In an exoskeleton's joint drive, a toothed belt runs between two equal pulleys 82 mm apart and is 1 mm longer than its path. Design the adjustable mount for a small idler, bore 4 and 12.4 high, that presses on the belt's back; 400 a year. Measured from the motor's axis, with the reducer along the line of centres, the idler sits 20 toward the reducer and 17.8 to the side. The mount lies on the motor's flat end cap, where two M3 screws stand 26.9 to the side, one 26.9 toward the reducer and one as far away from it. A boss of 12 mm radius rises round the motor's axis, the reducer's cap has a 38 mm radius, and the pulleys begin 6 above the cap. In the right hip the joint cover's inner wall bulges toward the mount, on a 49.5 mm radius about a point 41 toward the reducer and 83.4 to the same side as the idler. The belt pulls with up to about 95 N.

The slack is only a millimetre, so a sliding plate is enough and no spring or eccentric is needed. Two slots, 3.6 wide, let the plate move 2 mm either way, square to the line of centres. The M3 screws that clamp it are the motor cap's own, which saves two holes in a crowded cap.

The plate is 5 mm steel, laser-cut and zinc plated. That leaves 1 mm below the pulleys and gives the idler's M4 x 16 screw 3.6 mm of grip in steel, so no nut is needed underneath.

In outline it is a 14 mm strip along the two slots, with a tongue that reaches in under the idler. The tongue stands only at the reducer's end, so the plate clears the boss round the motor's axis. The strip reaches 8 mm inward from the slots' middle but only 6 mm outward, because of the right hip's cover. With 8 mm there too, its outer corner at the reducer's end would meet the wall 0.9 mm out, and at the full 2 mm would stand 1.1 mm into it. The narrower side leaves 0.9 mm of air at full travel and 2.2 mm of steel beyond the slots.

The model, in OpenSCAD:

```openscad
// Belt tensioner. The origin is on the reducer's axis, level with the motor cap's face; the motor's axis is at x = 82, and z points away from the cap.

$fn = 96;

CENTRES = 82;
MOTOR_CAP_PCD = 76;
IDLER_AT = [62, 17.8];
TENSIONER_T = 5;
TENSIONER_TRAVEL = 2;
eps = 0.01;

MOTOR_AT = [CENTRES, 0];
screws = [for (a = [45, 135]) MOTOR_AT + MOTOR_CAP_PCD / 2 * [cos(a), sin(a)]];
far = screws[0].x;
near = screws[1].x;
y = screws[0].y;

function unit(v) = v / norm(v);
function xy(c) = [c.x, c.y];

// Points of the arc of radius r that rounds the corner p between a and b.
function arc(a, p, b, r) =
    let (
        u = unit(a - p),
        v = unit(b - p),
        half = acos(u * v) / 2,
        centre = p + unit(u + v) * r / sin(half),
        start = p + u * r / tan(half) - centre,
        first = atan2(start.y, start.x),
        sweep = sign(cross(v, u)) * (180 - 2 * half),
        steps = $fn / 4
    )
    [for (k = [0:steps]) centre + r * [cos(first + sweep * k / steps), sin(first + sweep * k / steps)]];

// A polygon with an arc at each corner [x, y, radius].
module outline(corners) {
    n = len(corners);
    polygon([
        for (k = [0:n - 1])
            each arc(xy(corners[(k + n - 1) % n]), xy(corners[k]), xy(corners[(k + 1) % n]), corners[k][2])
    ]);
}

module slot(travel, d) {
    hull()
        for (dy = [-travel, travel])
            translate([0, dy]) circle(d = d);
}

difference() {
    // its outer edge clears the right hip's cover at full travel
    linear_extrude(TENSIONER_T)
        outline([
            [near - 6, 12, 4],
            [IDLER_AT.x + 6, 12, 4],
            [IDLER_AT.x + 14, y - 8, 4],
            [far + 6, y - 8, 4],
            [far + 6, y + 6, 6],
            [near - 6, y + 6, 6]
        ]);

    translate([0, 0, -eps])
        linear_extrude(TENSIONER_T + 2 * eps) {
            for (p = screws)
                translate(p) slot(TENSIONER_TRAVEL, 3.6);
            translate(IDLER_AT) circle(d = 4);
        }
}
```
